Where a prosthetic thumb leaves the palm, gears and wires move in an open gap. Close it with something that follows the thumb through 90° of swing and 55° of bend without loading the small motors.

Datum: the bend hinge, X along the thumb.
- Palm end: a silicone skin with a flat flange, centred at (−3.2, 6) and tilted 28° to the thumb's cross-section. The flange is 35.6 × 32.6 mm, with a hole of 26.4 × 21.2 mm for the mechanism. The two are joined for good on the bench.
- Thumb end: an oval, 25.6 × 24.8 mm, centred at Y = 8.3, with a rim 1.5 mm wide and 0.8 mm high at X = 19.5. This end must come off by hand.
- At full travel the gap to bridge grows to between 51 and 65 mm, depending on the side.
- Keep sweat and splashes out; no sharp edges on the skin.

Plan for 600 a year.

At rest the two ends are only some 23 mm apart, yet the cover must span up to 65 mm. A plain sleeve would have to stretch to more than twice its length and would fight the motors. So this is a bellows, pressed in soft silicone of 30 Shore A, which also bonds to the skin's flange.

Five folds with a 0.6 mm wall hold an estimated 48 to 74 mm of rubber, more on the side that opens further. They unfold, and stretch should stay within 7%; this is to be tested. Crests and roots are rounded, so that the wall doesn't crease at one line.

At the palm end a flange matches the skin's outline and hole. At the thumb end a groove takes the rim, and a cuff closes behind it. The cuff is 1.8 mm thick as moulded, thins toward its edge at X = 23.2, and is moulded 0.3 mm smaller than the thumb all round. It grips without glue and peels off by hand.

The model, in build123d:

```python
"""Thumb boot."""

import math
from bisect import bisect
from itertools import accumulate
from build123d import *

CUT = Mode.SUBTRACT
THUMB_ROWS = ((19.5, 8.3, 0, 12.8, 12.4, 2.4), (28, 8.7, 0, 12, 11.7, 2.4), (37, 9, 0, 11.1, 10.9, 2.4), (46, 9, -3, 10.7, 10.5, 2.4),
              (54, 7.7, -18, 10.9, 10.5, 2.4), (61, 3.8, -38, 10.2, 10.1, 2.3))
THUMB_RIM = (1.5, 0.8)                    # width and height of the rim under the boot's cuff
BOOT_BASE, BOOT_NECK = (-3.2, 6, 28, 17.8, 16.3, 2.6), (19.4, 8.1, 0, 14.6, 14, 2.5)
BOOT_ROOTS = ((-2.8, 5.2, 28, 11.7, 10.2, 4.6), (19.4, 7.5, 0, 9.6, 9.6, 2.8))      # inside of the folds at base and neck
BOOT_FOLDS, BOOT_WALL, FOLD_ROUND = 5, 0.6, (0.44, 0.2)      # a fold's round takes these shares of its half pitch and of its depth
CUFF_END, CUFF_T, CUFF_GRIP = 23.2, 1.5, 0.3      # the cuff is moulded so much smaller than the thumb
BOOT_MOUTH, SKIN_T = (13.2, 10.6, 5), 0.9      # half sizes and fullness of the hole in the two flanges that join boot and thenar skin
DRAFT = 2


def polar(radius, angle):
    return radius * math.cos(math.radians(angle)), radius * math.sin(math.radians(angle))


def arch(half, high, fullness, count, flat=0.0):
    """Evenly spaced points on half a superellipse, leaning in from its base by the draft. It begins above a flat, if it has one."""
    lean, fine = math.tan(math.radians(DRAFT)) * high, []
    for k in range(801):
        c, s = polar(1, k * 180 / 800)
        rise = abs(s) ** (2 / fullness) if 0 < k < 800 else 0
        fine.append(((half - lean * rise) * math.copysign(abs(c) ** (2 / fullness), c), high * rise))
    if flat:
        crease = half - lean * flat
        stretch = (half + crease) / (half + crease * (1 - flat ** fullness) ** (1 / fullness))
        fine = [(crease, flat * high), *(((a + half) * stretch - half, b) for a, b in fine if a < 0 or b > flat * high)]
    run = [0, *accumulate(math.dist(a, b) for a, b in zip(fine, fine[1:]))]
    points = []
    for s in (run[-1] * k / count for k in range(1, count)):
        i = bisect(run, s) - 1
        points.append(tuple(a + (b - a) * (s - run[i]) / (run[i + 1] - run[i]) for a, b in zip(fine[i], fine[i + 1])))
    return [fine[0], *points, fine[-1]]


def between(rows, places, place):
    """The row at a place, on curves that pass through the given rows and never overshoot them."""
    steps = [b - a for a, b in zip(places, places[1:])]
    rates = [[(v - u) / h for u, v in zip(a, b)] for a, b, h in zip(rows, rows[1:], steps)]
    slopes = [rates[0], *([2 * p * q / (p + q) if p * q > 0 else 0 for p, q in zip(a, b)] for a, b in zip(rates, rates[1:])), rates[-1]]
    k = min(max(bisect(places, place) - 1, 0), len(steps) - 1)
    t, h = (place - places[k]) / steps[k], steps[k]
    return [(1 + 2 * t) * (1 - t) ** 2 * a + t * (1 - t) ** 2 * h * p + t * t * (3 - 2 * t) * b + t * t * (t - 1) * h * q
            for a, b, p, q in zip(rows[k], rows[k + 1], slopes[k], slopes[k + 1])]


def section(row, wall=0.0, side=0, flat=0.0):
    """A limb's outline at one row. flat: the share of its width that a flat band on its back takes."""
    x, y, heading, high, wide, fullness = row
    up, centre = Vector(*polar(1, heading + 90)), Vector(x, y)
    outline, edges = arch(high - wall, wide - wall, fullness, 12, flat), []
    step, ridge = math.dist(*outline[:2]), centre + up * (high - wall)
    for way in (side,) if side else (1, -1):
        points = [centre + up * a + Vector(0, 0, way * b) for a, b in outline]
        ends = [(Vector(0, 0, way * k) - up * math.tan(math.radians(DRAFT))) * step for k in (1, -1)]
        if flat:
            ends[0] = (points[1] - points[0]) * 2 - (points[2] - points[0]) / 2
            edges.append(Edge.make_line(ridge, points[0]))
        edges.append(Edge.make_spline(points, ends, parameters=list(range(13)), scale=False))
    return Wire(edges + ([Edge.make_line(points[-1], ridge)] if side else []))


def stacked(*runs, flat=0.0):
    """A body that is smooth through each run of rows, and goes straight from one run to the next."""
    links = [(a[-1], b[0]) for a, b in zip(runs, runs[1:]) if math.dist(a[-1], b[0]) > 0.01]
    faces = [face for rows in (*runs, *links) if len(rows) > 1 for face in Shell.make_loft([section(row, flat=flat) for row in rows]).faces()]
    return Solid(Shell(faces + [Face(section(row, flat=flat)) for row in (runs[0][0], runs[-1][-1])])).fix()


def moved_on(row, distance):
    dx, dy = polar(distance, row[2])
    return (row[0] + dx, row[1] + dy, *row[2:])


def thumb_row(x, grow=0.0):
    """The thumb's section near its root, grown all round."""
    _, y, heading, high, wide, fullness = between(THUMB_ROWS, [row[0] for row in THUMB_ROWS], x)
    return x, y, heading, high + grow, wide + grow, fullness


def mix(a, b, share):
    return [p + (q - p) * share for p, q in zip(a, b)]


def fold_rounds(side):
    """The rows of each crest and root of the bellows, on its outside (1) or inside (-1). Straight flanks lie between them."""
    rounds, last = [], 2 * BOOT_FOLDS
    for k in range(last + 1):
        rows = []
        for angle in range(-84, 85, 28)[3 * (k == 0):4 if k == last else 7]:
            out, ahead = polar(1, angle)
            depth = abs(k % 2 - FOLD_ROUND[1] * (1 - out))
            crest, root = (mix(moved_on(base, SKIN_T + 0.3), neck, (k + FOLD_ROUND[0] * ahead) / last) for base, neck in ((BOOT_BASE, BOOT_NECK), BOOT_ROOTS))
            x, y, heading, high, wide, fullness = moved_on(mix(crest, root, depth), (-1) ** k * side * ahead * BOOT_WALL / 2)
            grow = (side * out / 2 + depth - 0.5) * BOOT_WALL
            rows.append((x, y, heading, high + grow, wide + grow, fullness))
        rounds.append(rows)
    return rounds


def boot_bodies():
    """The bellows' outside and its room, which leaves a flange at the wide end, and at the other a cuff that closes behind the thumb's rim."""
    behind = THUMB_ROWS[0][0] + THUMB_RIM[0]
    inner, mouth = fold_rounds(-1), (*BOOT_BASE[:3], *BOOT_MOUTH)
    outside = stacked([BOOT_BASE], *fold_rounds(1), [thumb_row(behind + 0.6, CUFF_T), thumb_row(CUFF_END - 0.5, CUFF_T - 0.4), thumb_row(CUFF_END, CUFF_T / 3)])
    room = stacked([moved_on(mouth, -1), moved_on(mouth, SKIN_T - 0.1)], [moved_on(inner[0][0], -0.3)], *inner, [thumb_row(behind, THUMB_RIM[1] + 0.05)],
                   [thumb_row(behind + 0.1, -CUFF_GRIP), thumb_row(CUFF_END + 1, -CUFF_GRIP)])
    return outside, room


outside, room = boot_bodies()
with BuildPart() as part:
    add(outside)
    add(room, mode=CUT)

result = part.part
```
